- Holds two limit switches on a gantry carriage, one for each end of travel.
- Datum: the carriage plate's back face, its centre line, and the top of the fixed steel dogs the switches pass over.
- Carriage plate at this height: from 200 mm left to 200 mm right, with M6 threads at ±170 mm, 66 mm above the dogs.
- Switches: M12 barrels 60 mm long, threaded over the lower 50 mm, two nuts 18 mm across flats and 6 mm thick. Axes at ±262.5 mm, 31 mm behind the plate; faces 2 mm above the dogs, adjustable.
- Speed 1 m/s with hard stops; cables run close by.
- 20 a year.

Both switches sit 62.5 mm beyond the ends of the carriage plate, so whatever holds them has to bridge the plate and overhang it. One folded angle does this and keeps the two switches at a fixed distance. Two separate brackets would each need setting.

I cut it by laser from 4 mm S235 and fold it, 560 mm long. The upright leg is 42 mm, with two 6.6 mm holes. The level leg is 55 mm, with a 12.5 mm hole for each switch. The fold runs the full length and stiffens the free ends.

The level leg lies 36 mm above the dogs. With the switch's face at 2 mm, its thread ends at 52 mm, and the upper nut at 46 mm. That leaves 6 mm of thread in hand above the nut.

Cables pass along the rims and ends, so these edges are broken by 0.5 mm. The shelf is blackened.

CAD program (CadQuery, mm):

```python
"""Travel switch shelf. y = 0 is the carriage plate's back face; z = 0 is the level leg's underside, 36 mm above the dogs."""

import cadquery as cq


def both(size, middle=0):
    return middle - size, middle + size


CLEAR = {4: 4.5, 5: 5.5, 6: 6.6, 8: 9, 10: 11, 12: 13.5, 16: 17.5}
EDGE_BREAK = 0.5
SWITCH_HOLE = 12.5
RAM_X = -1080
TRAVEL = (-320, 2480)
TRAVEL_TRIP = 120
BEAM_D = 180
BEAM_FACE = -BEAM_D / 2
SEAT_T = 20
SEAT_Y = BEAM_FACE - SEAT_T
GUIDE_35 = (34, 29, 70, 112, 55, 50, 12)
RELIEF = 3
CAR_BACK = SEAT_Y - GUIDE_35[4] + RELIEF
DOG_STEM = (28, 80)
DOG_BAR = (85, 22)
DOG_REACH = DOG_STEM[1] + DOG_BAR[1] / 2
X_DOGS = both(1585)
X_DOG_Y = -40
SHEET_T, SHEET_R = 4, 4
SHELF_L = 560
SHELF_LEG = (42, 55)
SHELF_SWITCHES = both(X_DOGS[1] - DOG_BAR[0] / 2 + TRAVEL_TRIP - RAM_X - TRAVEL[1])
SHELF_HOLES = [(x, 30) for x in both(170)]
SHELF_REACH = X_DOG_Y - DOG_REACH - CAR_BACK


def bent_angle(width, legs):
    """Section of a sheet angle along x: the first leg rises along z, the second lies along y."""
    bend = SHEET_R + SHEET_T
    return (
        cq.Workplane("YZ", origin=(-width / 2, 0, 0))
        .moveTo(bend, 0)
        .lineTo(legs[1], 0)
        .lineTo(legs[1], SHEET_T)
        .lineTo(bend, SHEET_T)
        .tangentArcPoint((SHEET_T, bend), relative=False)
        .lineTo(SHEET_T, legs[0])
        .lineTo(0, legs[0])
        .lineTo(0, bend)
        .tangentArcPoint((bend, 0), relative=False)
        .close()
    )


part = (
    bent_angle(SHELF_L, SHELF_LEG)
    .extrude(SHELF_L)
    .faces("<X or >X or >Y or >Z")
    .edges()
    .chamfer(EDGE_BREAK)
)

shelf_holes = (
    cq.Workplane("XZ", origin=(0, SHEET_T, 0))
    .pushPoints(SHELF_HOLES)
    .circle(CLEAR[6] / 2)
    .extrude(SHEET_T)
)
switch_holes = (
    cq.Workplane("XY")
    .pushPoints([(x, SHELF_REACH) for x in SHELF_SWITCHES])
    .circle(SWITCH_HOLE / 2)
    .extrude(SHEET_T)
)

result = part.cut(shelf_holes).cut(switch_holes)
```
